This is the hub on which a vehicle's rocker arm swings, 2.6 degrees each way as the wheels follow the floor. There are two per vehicle, 400 a year.

Put the datum at the arm's mid-plane, on the pivot axis. The arm is a 12 mm steel plate with a 44 mm bore and six M5 threads on a 58 mm circle round it. The hub swings on a fixed 25 mm pin between two chassis plates, whose faces are 50 mm either side of the datum. Two bought flanged bushes run on the pin: 28 mm outside, 20 mm long, with 1.5 mm flanges that take the side thrust.

The load is 2.2 kN, acting 34 mm outboard of the datum, so it also tries to tilt the arm. The arm's wheel has to stay parallel to the pivot.

Tilt is the real problem: 2.2 kN x 34 mm is 75 N m. The answer is length. The hub is 96 mm long, which with two 1.5 mm bush flanges fills 99 of the 100 mm between the plates. The bushes' centres are then 76 mm apart. The outer one takes about 2.1 kN, or 4 MPa on 25 x 20 mm.

Welding the hub in could pull it out of square. Instead its 43.97 mm body pilots in the arm's 44 mm bore, and a 70 x 6 mm flange is screwed flat to the arm's outboard face through six 5.5 mm holes. In a plain corner under the flange, a turning tool leaves a radius. At 0.4 mm, that radius meets the edge of the arm's bore and holds the flange about 0.3 mm off the plate. So a groove 2 mm wide and 0.5 mm deep runs round the body, right under the flange, and keeps the radius clear of the bore. The body still pilots in the other 10 mm of the arm's thickness.

It is all round, so it is turned and bored from free-cutting steel bar. The 28 mm bore takes both bushes as a press fit and leaves an 8 mm wall, or 7.5 mm at the groove. Chamfers of 0.8 mm lead bushes and body in.

CAD program (CadQuery, mm):

```python
"""Rocker boss."""

import cadquery as cq

ARM_T = 12
BOSS_D = 44
BOSS_L = 96
BUSH_D = 28
BOSS_FLANGE, BOSS_FLANGE_T, BOSS_CIRCLE, BOSS_SCREWS, BOSS_SPIGOT = 70, 6, 58, 6, BOSS_D - 0.03
GROOVE_W, GROOVE_DEEP = 2, 0.5
CLEARANCE = {3: 3.4, 4: 4.5, 5: 5.5, 6: 6.6, 8: 9, 10: 11}

ROCKER_SEAT = ARM_T / 2
seat = ROCKER_SEAT

boss = (
    cq.Workplane("XY")
    .cylinder(BOSS_L, BOSS_SPIGOT / 2)
    .faces(">Z")
    .workplane()
    .hole(BUSH_D)
    .edges("%CIRCLE")
    .chamfer(0.8)
)

# a groove under the flange, so that it lies flat on the arm
groove = (
    cq.Workplane("XY")
    .workplane(offset=seat)
    .circle(BOSS_FLANGE / 2)
    .circle(BOSS_SPIGOT / 2 - GROOVE_DEEP)
    .extrude(-GROOVE_W)
)

flange = (
    cq.Workplane("XY")
    .workplane(offset=seat)
    .circle(BOSS_FLANGE / 2)
    .circle(BUSH_D / 2)
    .extrude(BOSS_FLANGE_T)
    .faces(">Z")
    .workplane(origin=(0, 0, 0))
    .polarArray(BOSS_CIRCLE / 2, 180 / BOSS_SCREWS, 360, BOSS_SCREWS)
    .hole(CLEARANCE[5])
)

result = boss.cut(groove).union(flange)
```
